- Purpose: stops a rolling under-bed when it is pushed home beneath a daybed. Two share the work, but one may take a whole slam.
- Datum: the underside of a beech cleat, 45 mm wide and 24 deep, running along the daybed's front rail. The stop hangs from it.
- The under-bed's front panel has its top edge 20 mm below the datum. Its back face must come to rest in the plane of the rail's inner face, which is also the cleat's front edge.
- A mattress 203 mm thick may lie on slats 235 mm below the datum and must pass under.
- Load: 750 N, horizontal, toward the wall.
- Hidden, dry, indoors.
- Quantity: 4,000 a year.

Two heights bracket this part: it must reach below 20 mm to catch the panel, and the mattress allows 235 - 203 = 32 mm. I make it 30 mm deep, so it overlaps the panel by 10 mm.

It is a beech block, 100 mm long and 28 wide, sawn from planed strip and drilled in a jig. The slam acts about 25 mm below the glue face, which is 25 mm wide between its rounded edges. That gives 750 x 25 / (100 x 25² / 6) = 1.8 MPa at the glue's edge, a modest figure for beech. Two countersunk holes, 60 mm apart, take screws from below. They clamp the block while the glue sets and back it up afterwards.

The model, in CadQuery:

```python
"""Trundle stop, centred on the origin: its top, glued to the cleat's underside, is at z = 15."""

import cadquery as cq

EASE = 1.5  # radius on long edges
STRIP_L = 100
STRIP_W = 28
STRIP_H = 30
STRIP_SCREW_PITCH = 60
SCREW_HOLE = 4.5
SINK = 8


def board(length, width, height):
    """A planed board along x, with eased edges."""
    return cq.Workplane("XY").box(length, width, height).edges("|X").fillet(EASE)


piece = (
    board(STRIP_L, STRIP_W, STRIP_H)
    .faces("<Z")
    .workplane(origin=(0, 0, 0))
    .rarray(STRIP_SCREW_PITCH, 1, 2, 1)
    .cskHole(SCREW_HOLE, SINK, 90)
)

result = piece
```
